A clamp plate has to rock 6.5° under the heads of three M10 cap screws without bending them. We need the piece that goes between each head and the plate, 4,500 a year. Measured from the underside of the 16 mm head, the plate's seat is a 90° cone that is 15.3 mm across at 1 mm depth and narrows to a 13 mm hole; the counterbore above it is 18 mm wide. All three pieces must let the plate turn about one common line, 5.5 mm above the underside of the heads. Each carries about 1.4 kN. The screws have the usual fillet under the head, and the joint sees oil and scale.

A ball on a cone turns about the ball's centre, so the centre goes on the common line, 5.5 mm above the flat. A sphere from there that touches the given cone has a radius of 10 mm, and it touches on a circle 14.1 mm across, inside the cone's 13 to 15.3 mm.

The washer is 16 mm across, like the screw head, and 2.8 mm thick. The contact lies about 1.6 mm below the flat, so the sphere carries on past it and the seat stays covered as the plate rocks. The bore is 10.2 mm, close on the screw, which keeps the three centres in line. A countersink to 11.4 mm on the flat side clears the fillet under the head; without it the washer would ride on the fillet and sit crooked.

It is turned and parted from C45 bar, hardened against wear from the rocking contact, and ground on the flat.

CAD program (build123d, mm):

```python
"""Spherical washer, drawn upside down: the flat that meets the screw's head is at z = 0, and the ball side faces up."""

from build123d import *

M10 = 10
M10_HEAD_D = 16
JAW_FRONT = -30
PIVOT_SEAT_Y = JAW_FRONT + M10  # heads flush
ROCK_Y, BALL_R, WASHER_T, WASHER_BORE, WASHER_MOUTH = -25.5, 10, 2.8, 10.2, 11.4  # spherical washers
ON_BASE = (Align.CENTER, Align.CENTER, Align.MIN)

with BuildPart() as washer:
    Cylinder(M10_HEAD_D / 2, WASHER_T, align=ON_BASE)
    with Locations((0, 0, ROCK_Y - PIVOT_SEAT_Y)):
        Sphere(BALL_R, mode=Mode.INTERSECT)
    with Locations(-Plane.XY):  # the countersink clears the fillet under the screw's head
        CounterSinkHole(WASHER_BORE / 2, WASHER_MOUTH / 2, counter_sink_angle=90)

result = washer.part
```
